- A short connecting rod between a drive's crank and a fixed pin; it rocks a mannequin's pelvis.
- Datum: the fixed pin's axis. The crank's pin is parallel to it, 38 mm away.
- Each pin carries a 625 bearing, 5 × 16 × 5 mm, both in one plane. The inner rings are screwed fast to their pins, against 8 mm spacers on one side and under 9.5 mm screw heads on the other.
- The neighbouring plates stand 5 mm from the bearings' faces at the fixed pin's side and 6 mm at the crank's.
- On the fixed pin's side the edge of a platform, from 14 mm above that pin upward, stands only 2 mm from the bearings' faces. The link's crank end rises in front of it when the pelvis tilts more than about 4° one way.
- Load: about 850 N, push and pull, from the drive's limit of 16 N m on a 24 mm crank near the ends of its travel.
- The link must not wander off sideways, even if a bearing's fit loosens.
- Ten a year.

The bearings cannot move along their pins, so they can also hold the link in place. Each seat is bored from the opposite side and ends in a 1.5 mm lip. One lip stops the link from moving one way, the other lip the other way, and neither depends on the press fit.

It is milled from 6061 as a bar with round ends, 24 mm wide and 8 mm thick: the bearing's 5 mm with 1.5 mm on each side. That leaves at least 3.5 mm to the plates, but only 2 − 1.5 = 0.5 mm to the platform's edge. The link passes it, and must not grow thicker on that side. The seats are 15.99 mm, a light press. The lips' openings are 13 mm, which clears both spacers and screw heads.

Beside a bearing there remain 4 mm of metal on each side, with the lip about 68 mm² in all: 850 / 68 = 12.5 MPa. Stiffness and room for the seats set the width, not strength.

The model, in build123d:

```python
"""Tilt link. Its seats open to opposite sides, so the two lips hold it between the bearings, whose inner rings are screwed fast.

Drawn from the crank's pin; the fixed pin lies at x = 38.
"""

from build123d import *

Z = Vector(0, 0, 1)
UP = (Align.CENTER, Align.CENTER, Align.MIN)
DOWN = (Align.CENTER, Align.CENTER, Align.MAX)
LEAD_IN = 0.4
PRESS = 0.01
SLIDE = 0.03  # a bonded bearing's play in its seat; the 625 is pressed


def facing(normal, *points):
    return [Plane(Vector(p), z_dir=normal).location for p in points]


def bore(places, d, top, bottom):
    with Locations(*[place * Pos(0, 0, bottom) for place in places]):
        Cylinder(d / 2, top - bottom, align=UP, mode=Mode.SUBTRACT)


BEARINGS = {"625": (5, 16, 5), "686": (6, 13, 5), "688": (8, 16, 5), "6004": (20, 42, 12), "2005": (20, 31, 5), "3005": (30, 41, 5)}
SLIM = {"2005": (10.5, 4.5), "3005": (15, 6)}  # crossed-roller bearings, and the grams of their rings; too thin to press, they are bonded


def seat_d(size):
    return round(BEARINGS[size][1] + (SLIDE if size in SLIM else -PRESS), 2)


LINK = 38
LINK_T = BEARINGS["625"][2]
LINK_W = 24
LINK_LIP = 1.5


def seat(place, size, depth, lip, opening=0):
    """A bearing's seat with its lead-in, and the opening in the lip that stops it."""
    inside, outside, _ = BEARINGS[size]
    bore([place], seat_d(size), 0, -depth)
    bore([place], opening or outside - round(0.3 * (outside - inside)), 0, -depth - lip)
    with Locations(place):
        Cone(seat_d(size) / 2, seat_d(size) / 2 + LEAD_IN, LEAD_IN, align=DOWN, mode=Mode.SUBTRACT)


with BuildPart() as link:
    with BuildSketch(Plane.XY.offset(-LINK_LIP)):
        with Locations((LINK / 2, 0)):
            SlotCenterToCenter(LINK, LINK_W)
    extrude(amount=LINK_T + 2 * LINK_LIP)
    for place in facing(Z, (0, 0, LINK_T + LINK_LIP)) + facing(-Z, (LINK, 0, -LINK_LIP)):
        seat(place, "625", LINK_T + LINK_LIP, LINK_LIP)

result = link.part
```
